Twenty of these a year join the driven wheels of a serving robot to their shafts. From the face that bears on a 22 mm seal sleeve, the shaft is 16.96 mm thick up to 36.5 mm, with a 5 mm key standing 2 mm proud from 5.5 to 30.5, and a 24 mm washer under a locknut must clamp the hub beyond that seat; the wheel's two sheet discs, 4 mm together with a 32 mm bore and five 6.6 mm holes on a 50 mm circle, start at 13 mm. It carries 300 N, and tyre grip of 240 N at a radius of 155 mm, sideways or as 37 N·m of torque.

The hub is 38 mm long, 1.5 more than the shaft's seat, so the nut always clamps it. A 66 mm flange, 8 thick, ends at 13 mm and carries the discs. A 31.8 mm pilot centres them, so the screws only have to clamp.

Five M6 threads go right through the flange. M6 x 12 screws pass 4 mm of disc and fill all 8 mm of thread, 1.3 diameters in aluminium. At 37 N·m the discs push with 1480 N on the 50 mm circle, about 300 N a screw, which friction under the heads holds.

The key presses on 20 x 2 mm of hub: 37 / 0.0085 / 40 = 109 MPa, well inside what 6061-T6 bears. About 5 mm of wall remains over the keyway.

Pilot, wheel face and bore are turned in one chucking, so the wheel runs true. The back, threads and keyway follow.

CAD program (build123d, mm):

```python
"""Hub."""

import math
from build123d import *

WHEEL_X = 246
RIM_T = 2
HUB_D, HUB_FLANGE_D, HUB_FLANGE_T, HUB_L, HUB_PCD, HUB_SCREWS = 32, 66, 8, 38, 50, 5
SLIP = 0.04
LEAD_IN = 0.5
BIG_BEARING = (17, 40, 12, 24.4)
BEARING_W = (183, 207)
SLEEVE_L = 12
HUB_W = BEARING_W[1] + BIG_BEARING[2] + SLEEVE_L
SHAFT_D = 17
HUB_KEY = (5, 25, 3, 2.3)


def turned(outline):
    """A solid of revolution about z, from its (radius, height) corners."""
    with BuildPart() as part:
        with BuildSketch(Plane.XZ):
            Polygon(*outline, align=None)
        revolve(axis=Axis.Z)
    return part.part


def holes(d, spots):
    """Discs for round holes, for the caller to cut from a sketch or add to it."""
    with BuildSketch(mode=Mode.PRIVATE) as pattern:
        with Locations(*spots):
            Circle(d / 2)
    return pattern.sketch


def circle_of(pcd, count, start=45):
    return [(pcd / 2 * math.cos(a), pcd / 2 * math.sin(a)) for a in (math.radians(start + 360 * k / count) for k in range(count))]


def keyed_bore(d, key):
    with BuildSketch() as bore:
        Circle(d / 2)
        Rectangle(d / 2 + key[3], key[0] + SLIP, align=(Align.MIN, Align.CENTER))
    return bore.sketch


def lead_in(d):
    """The chamfer of a bore that opens downward at z = 0."""
    return turned([(0, 0), (d / 2 + LEAD_IN, 0), (d / 2, LEAD_IN), (0, LEAD_IN)])


HUB_FACE = WHEEL_X - RIM_T - HUB_W
HUB_OUTLINE = [(HUB_D / 2 - 1, HUB_L), (HUB_D / 2 - 0.1, HUB_L - 1), (HUB_D / 2 - 0.1, HUB_FACE), (HUB_FLANGE_D / 2, HUB_FACE), (HUB_FLANGE_D / 2, HUB_FACE - HUB_FLANGE_T), (HUB_D / 2, HUB_FACE - HUB_FLANGE_T), (HUB_D / 2, 0)]

with BuildPart() as hub:
    with BuildSketch(Plane.XZ):
        Polygon((0, HUB_L), *HUB_OUTLINE, (0, 0), align=None)
    revolve(axis=Axis.Z)
    with BuildSketch():
        add(keyed_bore(SHAFT_D, HUB_KEY))
        add(holes(6, circle_of(HUB_PCD, HUB_SCREWS, 0)))
    extrude(amount=HUB_L, mode=Mode.SUBTRACT)
    add(lead_in(SHAFT_D), mode=Mode.SUBTRACT)

result = hub.part
```
